Inside the neutral cartridge of a surge protector, this frame holds a gas discharge tube, 12 mm thick and 17 mm long. From the middle of the rail's face and the cartridge's centre plane, the tube stands upright on the centre plane, 31 mm forward. Copper straps from its ends run to two blades, 7 x 0.8 mm, 17.5 mm above and below the middle. Each strap has a cross lug, 0.8 mm thick and 4.2 mm high, 21 mm forward and 13.4 mm from the middle, reaching 7.45 mm to either side; plugging pushes on each with up to 27 N, and the tube must not feel it. A cover with a bore of 15.6 x 40.9 mm snaps over the frame, through windows 7.5 mm wide whose rear edges lie 15.75 mm forward. Ribs in the cover stop the frame's front 53.2 mm forward. The base's floor lies 13 mm forward, with a recess in its middle that goes back to 10 mm and narrows from 27.6 to 25.8 mm in height. Two skirts on the base, 1.4 mm thick and 12 mm high, stand 6.85 mm to the right, 17 mm above and below the middle, and reach into the cartridge's rear corners as far as 15.5 mm forward. The base has a coding slot of 4.5 x 3.5 mm, 6 mm below the middle. V-0; 50,000 a year.

The tube is ceramic with soldered ends, so the plugging force has to leave the straps before it gets there. I pass each strap's lug through a slot in the frame's web and put a rib, 7 mm deep, in front of it and another behind. At 27 N the lug bears on a rib with 27 / (4.2 x 7) = 0.9 MPa. Bending is what counts, though: the blade's middle is 3.7 mm from the web, so a plain rib 1.2 mm thick would see 27 x 3.7 / (4.2 x 1.2² / 6) = 99 MPa at its root, about all that damp PA6-GF30 bears, and give by some 0.13 mm. So each of the four ribs has a gusset at mid-height on the side away from the lug, 1.2 mm thick, 4 mm long and as deep as the rib; that brings the stress down to about 14 MPa.

The web is 1.2 mm thick and stands 4.3 mm to one side, to make room for the tube. An opening of 10.4 x 17.8 mm in it forms the cradle: the tube's round side dips in, with 0.4 mm of play at each end. Fore and aft it has 0.48 mm, against the lug's 0.15 mm between its ribs, which leaves the force to the lugs. An opening of 9.8 mm would give the tube only 0.18 mm, and it would meet the web and feel the plugging as soon as a rib gave by 0.03 mm.

A 1.3 mm rim runs round the web, with blade slots open to the side, so tube and straps go in together in one move. Two barbs, 7 mm wide, snap into the cover. The 4 x 3 mm key projects to the rear, 6 mm below the middle. PA6-GF30 V0, injection moulded, keeps the thin ribs and their gussets stiff.

CAD program (build123d, mm):

```python
"""Neutral carrier."""

from math import radians, tan
from build123d import *

DRAFT = 0.55
PLAY = 0.15
SLOPE = tan(radians(DRAFT))
PITCH = 17.8
SHOULDER = -44
BAY_FLOOR, PLINTH, WING = -13, -10, 29
BAY = [(SHOULDER, WING), (SHOULDER + 1, WING), (-30, 24.6), (-29, 22), (BAY_FLOOR, 21.8), (BAY_FLOOR, 13.8), (PLINTH, 12.9)]
SKIRT_X = 6.85
SKIRT_Z = 17
SKIRT_L = 12
SKIRT_H = 5.5
BLADE_Z = 17.5
BLADE_W = 7
COPPER_T = 0.8
KNEE_Y = -21
LUG_Z = 13.4
LUG_H = 4.2
KEY_W = 4
KEY_H = 3
KEY_L = 7.5
NEUTRAL_KEY_Z = -6
COVER_W = PITCH - 0.2
COVER_T = 1
NOSE_CROWN = -59.3
BORE_X, BORE_Z = COVER_W / 2 - COVER_T, 20.45
CARRIER_FRONT, RIM, WEB, BARB_Y, BARB_W, BARB_L, BARB_H = -53.2, 1.3, 1.2, -16, 7, 3, 0.5
TUBE_L = 17
TUBE_Y = -31
TUBE_WEB_X = 4.3


def side(x):
    """Sketch plane (y, z); it extrudes to the right."""
    return Plane.YZ.offset(x)


def front(y):
    """Sketch plane (x, z); it extrudes to the front."""
    return Plane.XZ.offset(-y)


def both_halves(points, less=0):
    """An upper half outline, lowered by less, and its mirror image."""
    return [(y, z - less) for y, z in points] + [(y, less - z) for y, z in reversed(points)]


def outline(points):
    """The face inside the points, looking up."""
    face = Face(Wire.make_polygon(points))
    return face if face.normal_at().Z > 0 else -face


def drafted(sketch, amount, mode=Mode.ADD, taper=DRAFT):
    """Extrudes a sketch with draft in the part that is being built."""
    prisms = []
    for face in sketch.faces():
        root = Plane(face.center(), z_dir=face.normal_at() * amount)
        with BuildPart() as p:
            extrude(face, amount)
            if taper:
                draft(p.faces().filter_by(root, reverse=True), root, taper)
        prisms.append(p.part)
    add(prisms, mode=mode)


def blocks(plane, places, w, h, amount, mode=Mode.ADD, taper=DRAFT):
    """Drafted rectangular ribs or pockets in the part that is being built."""
    with BuildSketch(plane) as s:
        with Locations(*places):
            Rectangle(w, h)
    drafted(s.sketch, amount, mode, taper)


def skirt_rooms():
    """Notches in a cartridge's rear corners: they take the base's skirts and vent it to the rear"""
    with BuildPart() as p:
        blocks(front(PLINTH), [(a * SKIRT_X, b * SKIRT_Z) for a in (1, -1) for b in (1, -1)], 2 * (BORE_X - SKIRT_X), SKIRT_L + 1, SKIRT_H + 0.3)
    return p.part


def carrier_outline(inset=0):
    rear = BORE_Z - 0.1 - (PLINTH - BAY_FLOOR) * SLOPE
    rims = [(CARRIER_FRONT, rear + PLAY - (BAY_FLOOR - CARRIER_FRONT) * SLOPE), (BAY_FLOOR, rear + PLAY)]
    with BuildSketch() as s:
        add(outline(both_halves(rims + BAY[-2:], PLAY)))
        if inset:
            offset(amount=-inset, kind=Kind.INTERSECTION)
    return s.sketch


def blade_slot(z, way, room=0.1):
    """A blade's slot in the carrier's rear wall, open to the side way."""
    with BuildPart() as p:
        blocks(side(way * BORE_X), [(BAY_FLOOR - 0.7, z)], 2.4, COPPER_T + 0.4, -way * (BORE_X + BLADE_W / 2 + room))
    return p.part


def carrier_frame(web_x, key_z):
    """A web with a rim all round, two barbs for the cover and the coding key."""
    with BuildPart() as p:
        for s in (1, -1):
            drafted(Plane.YZ * carrier_outline(), s * BORE_X)
        for s in (1, -1):
            drafted(side(s * BORE_X) * carrier_outline(RIM), web_x + s * (WEB / 2 - BORE_X), Mode.SUBTRACT)
        blocks(front(PLINTH), [(0, 0)], 2 * BORE_X - 0.2, 2 * WING, PLINTH - NOSE_CROWN, Mode.INTERSECT)
        add(skirt_rooms(), mode=Mode.SUBTRACT)
        barb = [(BARB_Y, BORE_Z - 0.5), (BARB_Y, BORE_Z + BARB_H), (BARB_Y - 0.7, BORE_Z + BARB_H), (BARB_Y - BARB_L, BORE_Z - 0.5)]
        with BuildSketch(Plane.YZ):
            add(outline(barb))
            add(outline([(y, -z) for y, z in barb]))
        extrude(amount=BARB_W / 2, both=True)
        blocks(side(-KEY_W / 2), [(PLINTH + KEY_L / 2 - 0.25, key_z)], KEY_L + 0.5, KEY_H, KEY_W, taper=0)
    return p.part


with BuildPart() as p:
    add(carrier_frame(TUBE_WEB_X, NEUTRAL_KEY_Z))
    for s in (1, -1):
        add(blade_slot(s * BLADE_Z, -1), mode=Mode.SUBTRACT)
    web = side(TUBE_WEB_X - WEB / 2)
    blocks(web, [(KNEE_Y, LUG_Z), (KNEE_Y, -LUG_Z)], COPPER_T + 0.3, LUG_H + 0.8, WEB, Mode.SUBTRACT, 0)  # the straps' lugs
    blocks(web, [(KNEE_Y + a * (COPPER_T + 0.3 + WEB) / 2, b * LUG_Z) for a in (1, -1) for b in (1, -1)], WEB, LUG_H, -BLADE_W)  # ribs that take the plugging force
    gusset = WEB / 2 + 4  # from the middle of a rib, on the side away from the lug
    blocks(web, [(KNEE_Y + a * (COPPER_T + 0.3 + WEB + gusset) / 2, b * LUG_Z) for a in (1, -1) for b in (1, -1)], gusset, WEB, -BLADE_W)
    blocks(web, [(TUBE_Y, 0)], 10.4, TUBE_L + 0.8, WEB, Mode.SUBTRACT, 0)  # the tube's cradle, wide enough to leave that force to the lugs

result = p.part
```
